We need the clamp that joins two aluminium hull tubes of an underwater vehicle, 200 mm in outside diameter. You design one half; two of the same must make the ring.

Take the joint's face and the hull axis as datum. Each tube ends in a flange of 93 mm radius, 3.7 mm thick at its rim, with a back that slopes 20 degrees down to a neck of 90.2 mm radius. The hull's shoulders stand 7.2 mm either side of the face, and nothing may stand more than 1 mm proud of the hull.

Sea pressure closes the joint. What pulls it open is 250 N from trapped air, plus 34 N m when the vehicle is held by its ends. The clamp must also connect both flanges electrically, through their bare rims. It lives in salt water and is opened with hand tools. We need 400 a year.

Two flanges with sloping backs suit a V-channel that wedges them together. I turn a full ring, 14 mm wide in the 14.4 mm between the shoulders, and split it. The channel has the flanges' 20 degrees and leaves 0.8 mm to close before it bottoms, which takes up 0.58 mm along the hull.

The split leaves 2.5 mm between the halves; closing uses 1.6 mm of it. One end has a clearance hole and a pocket for an M3 head, the other an M3 thread, so a half turned round mates with its twin.

The bending equals about 740 N of axial pull, roughly 1,000 N with the air. Band tension is 2 x 1,000 x tan 20° / 2π = 116 N, little for an M3 screw.

An M4 thread at 45 degrees, centred on the joint, takes a cup-point screw that bites both rims. The ends are notched at their edges. 6061-T6, hard anodised except in the M4 thread, matches a hull of aluminium.

The model, in CadQuery:

```python
"""Band half. One end takes the screw's head, the other its thread."""

import math
import cadquery as cq

HULL_R = 100
EDGE = 0.5  # broken edges and lead-ins
BAND_W = 14
BAND_GAP = 2.5
BAND_IN_R, FLANGE_R, FLANGE_T, FLANK = 91, 93, 3.7, 20
TAKE_UP = 0.8  # the band can close so far before it bottoms, which takes up 0.58 along the hull
BAND_BACK_R = FLANGE_R + TAKE_UP
BAND_SCREW_R, BAND_LUG, BAND_POCKET_D = 97.3, 7, 6
BAND_NOTCH_W, BAND_NOTCH_L = 2.5, 3
BOND_ANGLE = 45
THREADS = {3: (0.5, 2.5, 3.4), 4: (0.7, 3.3, 4.5), 5: (0.8, 4.2, 5.5), 6: (1, 5, 6.6)}
CLEAR = {d: row[2] for d, row in THREADS.items()}


def tan(degrees):
    return math.tan(math.radians(degrees))


def from_end(points, length):
    """A profile as it lies at the far end of a piece."""
    return [(r, length - z) for r, z in reversed(points)]


def flank_z(radius):
    return FLANGE_T + (FLANGE_R - radius) * tan(FLANK)


def band_profile():
    half = [(HULL_R, BAND_W / 2 - EDGE), (HULL_R - EDGE, BAND_W / 2), (BAND_IN_R, BAND_W / 2), (BAND_IN_R, flank_z(BAND_IN_R)), (BAND_BACK_R, flank_z(BAND_BACK_R))]
    return [*half, *from_end(half, 0)]


band = cq.Workplane("XZ").polyline(band_profile()).close().revolve(360, (0, 0, 0), (0, 1, 0))
band = band.intersect(
    cq.Workplane("YZ", origin=(BAND_GAP / 2, 0, 0)).rect(3 * HULL_R, 3 * HULL_R).extrude(2 * HULL_R)
)
band = band.cut(
    cq.Workplane("XY")
    .pushPoints([(0, side * BAND_SCREW_R, edge * BAND_W / 2) for side in (-1, 1) for edge in (-1, 1)])
    .box(2 * BAND_NOTCH_L, 2 * BAND_W, 2 * BAND_NOTCH_W)
)
for side, d in ((1, CLEAR[3]), (-1, 3)):
    pocket = cq.Workplane("YZ", origin=(BAND_LUG, side * BAND_SCREW_R, 0)).circle(BAND_POCKET_D / 2).extrude(HULL_R / 2)
    hole = cq.Workplane("YZ", origin=(0, side * BAND_SCREW_R, 0)).circle(d / 2).extrude(BAND_LUG)
    band = band.cut(pocket).cut(hole)
band = band.cut(
    cq.Workplane("YZ").circle(4 / 2).extrude(2 * HULL_R).rotate((0, 0, 0), (0, 0, 1), 90 - BOND_ANGLE)
)

result = band
```
